As a telescoping lamp's arm is lowered, it has to push its own cord down and out through the base, and this liner keeps the cord from buckling inside the arm. The cord is flat, 5.4 x 3.4 mm; the arm's bore is 9.7 mm, straight from its foot at 0 to a bend at 419.5 mm, and a braid of 6.6 mm bore comes down from the bend to 404.5 mm. A fixed sleeve of 7 mm bore enters from below and reaches 107.5 mm with the arm up, 397.5 mm with it down, and the liner must slide in it; 3,000 a year.

A cord pushed through the bare 9.7 mm bore would snake from wall to wall and jam. The liner has to hold it closely and still fit inside the fixed sleeve, so it must be thin. I choose nylon tube, PA6, 6.5 mm outside with a 0.4 mm wall. That leaves 0.5 mm of play in the sleeve, and a 5.7 mm bore that clears the cord's width by 0.3.

It is 419.5 mm long, from the arm's foot to the start of the bend. The bend then keeps it from rising. Its top 15 mm sit in the braid, where it can be bonded, so it travels with the cord and nothing rubs between them.

The tube is simply cut to length, and its ends are brushed smooth so that they don't scrape the jacket.

The part in FreeCAD (millimetres):

```python
"""Feed tube."""

import FreeCAD as App
import Part
from FreeCAD import Vector

BASE_H = 28.5
BASE_SINK = 4
FLOOR_Z = BASE_H - BASE_SINK
COLUMN_SEAT_L = 8
PLUG_TOP = FLOOR_Z + COLUMN_SEAT_L
ARM_BEND_R = 38
ARM_Z = 780  # axis of the level part, at full height
STROKE = 290  # down to 533 high
FOOT_Z = PLUG_TOP + STROKE
ARM_RISE = ARM_Z - FOOT_Z
FEED_D = 6.5  # the feed tube: a straight nylon tube from the arm's foot to its bend
FEED_WALL = 0.4
FEED_L = ARM_RISE - ARM_BEND_R

outer = Part.makeCylinder(FEED_D / 2, FEED_L)
bore = Part.makeCylinder(FEED_D / 2 - FEED_WALL, FEED_L)

result = outer.cut(bore)
Part.show(result)
```
